A controller case worn on the back needs a removable cover. The case's open face is 88 × 136 mm with 5 mm outer corners and 2 mm walls. Inside each corner stands a 9 mm square post with an M3 thread, 39 mm across and 63 mm up or down from the centre. A warning buzzer sits on the board below, 28.5 mm to the right of centre and 6 mm down, and must be heard by the wearer. Use is indoors, in dry and dusty halls. The run is 60 a year.

I print a flat plate in PA12, 2.5 mm thick, to the case's outline. The outer edge is rounded by 1.5 mm, since it rubs on clothing and seats.

The four screws locate the lid to 0.2 mm, their play in the 3.4 mm holes. A rim 1.5 mm deep drops inside the walls with 0.3 mm of play. It locates the lid no closer, but holds it roughly in place while the screws are started. The rim's corners have a 26 mm radius, so that it passes inside the four posts in one unbroken ring.

Over the buzzer are seven slots of 16 × 3 mm with 1.5 mm bars between them, 336 mm² in all. Left open, they would let sound out, but also dust in. That isn't safe in a dusty hall: the board also carries the battery's current and the emergency stop circuit, and metal dust could short the one or bridge the other before anyone cleans it. So I glue a dust-tight acoustic membrane of 22 × 36 mm behind the slots, by its edge only, on 3 mm of land all round. It clears the rim by 0.5 mm. Slots of 20 mm would give 420 mm², but end 1.5 mm from the rim, which is too little land to glue to.

The part in CadQuery (millimetres):

```python
"""Controller lid."""

import cadquery as cq

CLEAR = {3: 3.4, 4: 4.5, 5: 5.5, 6: 6.6}
CASE = (88, 136, 42)
CASE_SCREWS = [(x, y) for x in (-39, 39) for y in (-63, 63)]
MAIN_BOARD_AT = (0, 10, 7)
BUZZER_AT = (28.5, -16)
SOUND_SLOT = (16, 3)  # leaves 3 of land all round for a membrane of 22 x 36
SOUND_STEP = 4.5
SOUND_SLOTS = 7

plate = (
    cq.Workplane("XY")
    .rect(*CASE[:2])
    .extrude(2.5)
    .edges("|Z")
    .fillet(5)
    .faces(">Z")
    .edges()
    .fillet(1.5)
)

# a rim that holds it roughly in place until the screws are in
rim = cq.Workplane("XY").rect(CASE[0] - 4.6, CASE[1] - 4.6).extrude(-1.5).edges("|Z").fillet(26)
rim = rim.cut(
    cq.Workplane("XY").rect(CASE[0] - 8, CASE[1] - 8).extrude(-1.5).edges("|Z").fillet(24.3)
)

screw_holes = cq.Workplane("XY").pushPoints(CASE_SCREWS).circle(CLEAR[3] / 2).extrude(3, both=True)

# the buzzer's grille, with the membrane glued behind it
grille = (
    cq.Workplane("XY")
    .center(MAIN_BOARD_AT[0] + BUZZER_AT[0], MAIN_BOARD_AT[1] + BUZZER_AT[1])
    .rarray(1, SOUND_STEP, 1, SOUND_SLOTS)
    .rect(*SOUND_SLOT)
    .extrude(3, both=True)
)

result = plate.union(rim).cut(screw_holes).cut(grille)
```
